We need 600 spindles a year for a hand-operated vacuum valve. The spindle turns in place, in air, and drives a nut. Heights count upwards from the thrust bearing's underside.

- Nut: Tr16 x 4 left hand, 20 mm long. Its top face travels from -82 mm (shut) to -4 mm, where the spindle must stop it. That face is flat only between Ø17 and Ø23; screws lie outside.
- A hollow stem, Ø17 inside, moves with the nut; its floor rises to -105 mm.
- Thrust bearing: 12 x 26 x 4 mm, in a Ø26.3 recess that reaches down to -1.7 mm.
- PTFE-lined bush: Ø12 bore from 4.3 mm; its flange's top, at 11.3 mm, takes downward pull.
- Wheel hub: Ø10 bore, 13.8 to 34.8 mm, 3 x 3 x 16 key, clamped from above by an M4 screw and washer.
- Loads: 10 N m; thrust 8.2 kN shut, 5.1 kN open; 100 N downwards in travel; 294 N sideways at 78 mm.
- -40 to 150 °C.

A collar, Ø25 x 4 mm, does two jobs. Its upper face passes the closing thrust to the needles. Its lower face stops the nut, and a 2.5 mm chamfer cuts that face to Ø20, clear of the nut's screws. Under 8.2 kN I estimate the collar at two thirds of yield, to be tested.

Below it, 98 mm covers the 78 mm stroke and the 20 mm nut, and ends 3 mm short of the stem's floor. A Ø11 relief gives the threading tool its run-out.

The journal is Ø11.98 h7 at Ra 0.4, as the PTFE runs directly on it. A circlip groove above, with room for a 0.5 mm shim, lets the bush's flange hold the 100 N pull.

The wheel's seat ends 0.5 mm below the hub's top, so the screw clamps the hub and not the shaft.

Sideways force bends the shaft most where the keyway starts: 294 × 62 / 79 mm³ = 230 MPa. 304 yields at about 215; 420 bears some 345 even when soft. It is turned, keyway milled, then passivated.

The model, in build123d:

```python
"""Spindle."""

from math import radians, tan
from build123d import *

EDGE = 0.4
FLANGE_Z = 209
BONNET_T = 8
BONNET_Z = FLANGE_Z + 2 * BONNET_T
RAISED = 29  # the nut is drawn LIFT - RAISED = 44 mm below open
LIFT = 73
HOUSING_H = 119
CAP_Z, CAP_T = BONNET_Z + HOUSING_H, 10.5
JOURNAL_D, JOURNAL_HOLE = 11.98, 12.06
BUSH_L = 6
BUSH_FLANGE = (20, 1)
BUSH_SEAT = BUSH_L + 0.3
SHIM = (18, JOURNAL_HOLE, 0.5)  # DIN 988
THRUST_WASHER = 1
NEEDLE = (2, 4.8)
THRUST_H = 2 * THRUST_WASHER + NEEDLE[0]
THRUST_AT = CAP_T - BUSH_SEAT
COLLAR_D, COLLAR_FACE, COLLAR_T, COLLAR_Z = 25, 20, 4, CAP_Z + THRUST_AT - THRUST_H
SCREW_D, LEAD, SCREW_ROOT, SCREW_TIP = 16, 4, 11.5, 1.4  # ISO 2904 Tr16x4 LH
NUT_ROOT = 16.5
NUT_T = 4
OPEN_Z = COLLAR_Z - COLLAR_T - NUT_T  # open, the nut locks on the collar and no bearing takes that thrust
NUT_Z = OPEN_Z - LIFT + RAISED
SCREW_L, RELIEF_D, RELIEF_L = 98, 11, 8
SCREW_START = (NUT_Z + LEAD / 2 - COLLAR_Z) % LEAD - RELIEF_L  # its groove takes the nut's ridge
HUB_Z = CAP_Z + CAP_T + 3.5
JOURNAL_L, CIRCLIP_AT = HUB_Z - COLLAR_Z, THRUST_H + BUSH_SEAT + BUSH_FLANGE[1] + SHIM[2]
CIRCLIP, CIRCLIP_SLOT = (11.5, 15.2, 1), 1.1  # DIN 471
SHAFT_D, SHAFT_FIT, SHAFT_L, END_TAP = 10, 9.98, 20.5, 11
KEY, KEY_L, KEY_AT = 3, 16, 10  # DIN 6885
KEY_SUNK = 1.8


def ring(outside, inside, height, z=0):
    with BuildPart() as p:
        with BuildSketch(Plane.XY.offset(z)):
            Circle(outside / 2)
            if inside:
                Circle(inside / 2, mode=Mode.SUBTRACT)
        extrude(amount=height)
    return p.part


def rod(d, height, z=0):
    return ring(d, 0, height, z)


def rims(p, *circles):
    """The round edges given as (diameter, height)."""
    return [e for e in p.edges().filter_by(GeomType.CIRCLE) for d, z in circles
            if abs(e.radius - d / 2) < 0.001 and abs(e.arc_center.Z - z) < 0.001]


def screw_groove(root, crest):
    """One turn of the left-hand trapezoidal groove, between two radii."""
    mouth = SCREW_TIP / 2 + abs(crest - root) * tan(radians(15))
    with BuildPart() as p:
        with BuildLine() as turn:
            Helix(LEAD, LEAD, root, lefthand=True)
        with BuildSketch(Plane.XZ):
            Polygon((root, -SCREW_TIP / 2), (crest, -mouth), (crest, mouth), (root, SCREW_TIP / 2), align=None)
        sweep(path=turn.line, is_frenet=True)
    return p.part


with BuildPart() as p:
    add(rod(SCREW_D, -SCREW_L, -COLLAR_T))
    chamfer(rims(p, (SCREW_D, -COLLAR_T - SCREW_L)), LEAD / 2)
    add(ring(SCREW_D, RELIEF_D, -RELIEF_L, -COLLAR_T), mode=Mode.SUBTRACT)
    groove = screw_groove(SCREW_ROOT / 2, NUT_ROOT / 2)
    for z in range(0, SCREW_L, LEAD):
        add(Pos(0, 0, SCREW_START - LEAD - z) * groove, mode=Mode.SUBTRACT)
    add(rod(COLLAR_D, -COLLAR_T))
    chamfer(rims(p, (COLLAR_D, -COLLAR_T)), (COLLAR_D - COLLAR_FACE) / 2)
    add(rod(JOURNAL_D, JOURNAL_L))
    add(ring(JOURNAL_D, CIRCLIP[0], CIRCLIP_SLOT, CIRCLIP_AT), mode=Mode.SUBTRACT)
    add(rod(SHAFT_FIT, SHAFT_L, JOURNAL_L))
    chamfer(p.edges().sort_by(Axis.Z)[-1], EDGE)
    add(rod(4, -END_TAP, JOURNAL_L + SHAFT_L), mode=Mode.SUBTRACT)
    with BuildSketch(Plane.YZ.offset(SHAFT_D / 2 - KEY_SUNK)), Locations((0, JOURNAL_L + KEY_AT)):
        SlotOverall(KEY_L, KEY, rotation=90)
    extrude(amount=KEY, mode=Mode.SUBTRACT)

result = p.part
```
